A tiller's skid pivots at its front on a bolt, and this part holds its rear end at the chosen working depth. From the pivot, a fixed M12 bolt in the frame lies 327 mm away, 2° below the horizontal toward the rear; the skid's flat top passes under it, about 26° below the horizontal at that radius. Turning the skid by 5° changes the depth by about 28 mm, and four working depths and a parking position are wanted. The ground pushes up on the skid with 4,500 N, 27.5 mm to the side of this part's mid-plane, in soil and stones. With two on each machine, 800 are needed a year.

As the skid swings, every point on it moves in an arc about the pivot. The strap is therefore an arc of 327 mm radius, with five 13 mm holes 5° apart, and each in turn meets the fixed bolt. They stand 28.5 mm apart, which leaves 15.5 mm of metal between them. Holes hold the setting positively; a slot would rely on friction.

The offset load bends the strap sideways with 4,500 N × 27.5 mm = 124 N·m. At a hole, 27 mm of its 40 mm width remains. At 10 mm thick that gives 275 MPa, and about 290 with the direct load. Mild steel would yield, so I use S355.

The strap is laser-cut, holes included. Its lower end is cut to the slope of the skid's top face, where it is welded upright, and the two are painted together.

The part in OpenSCAD (millimetres):

```openscad
/*
Depth strap. An arc about the skid's pivot that stands on the skid; the bolt takes one of its holes.

x runs to the rear and y up, from the top front corner of the tiller's frame; the pivot is at (113, -250).
*/

$fn = 96;

CLEAR_12 = 13;
PLATE = 10;
SKID_PATH = [[20, -302], [182, -380], [436, -402], [540, -373]];
SKID_PIVOT = [113, -250];
STRAP_R = 327;
STRAP_W = 40;
STRAP_AT = -2;
STRAP_STEP = 5;
STRAP_HOLES = [-1, 0, 1, 2, 3];  // 100, 72, 45 and 18 deep, and the parking hole

function polar(radius, angle, about = [0, 0]) = about + radius * [cos(angle), sin(angle)];
function heading(a, b) = atan2(b[1] - a[1], b[0] - a[0]);
function arc(radius, from, to, about) =
    [for (i = [0:$fn]) polar(radius, from + (to - from) * i / $fn, about)];

slope = heading(SKID_PATH[1], SKID_PATH[2]);
start = -40;
end = STRAP_AT + STRAP_STEP * STRAP_HOLES[len(STRAP_HOLES) - 1];
inner = STRAP_R - STRAP_W / 2;
outer = STRAP_R + STRAP_W / 2;

// the skid's top face, which the strap stands on
module skid() {
    translate(polar(PLATE / 2, slope + 90, SKID_PATH[1]))
        rotate(slope)
            translate([-STRAP_R, -STRAP_R])
                square([2 * STRAP_R, STRAP_R]);
}

module strap() {
    polygon(concat(
        arc(outer, start, end, SKID_PIVOT),
        arc(inner, end, start, SKID_PIVOT)
    ));
    translate(polar(STRAP_R, end, SKID_PIVOT))
        rotate(end)
            circle(d = STRAP_W);
}

linear_extrude(PLATE)
    difference() {
        strap();
        skid();
        for (k = STRAP_HOLES)
            translate(polar(STRAP_R, STRAP_AT + k * STRAP_STEP, SKID_PIVOT))
                circle(d = CLEAR_12);
    }
```
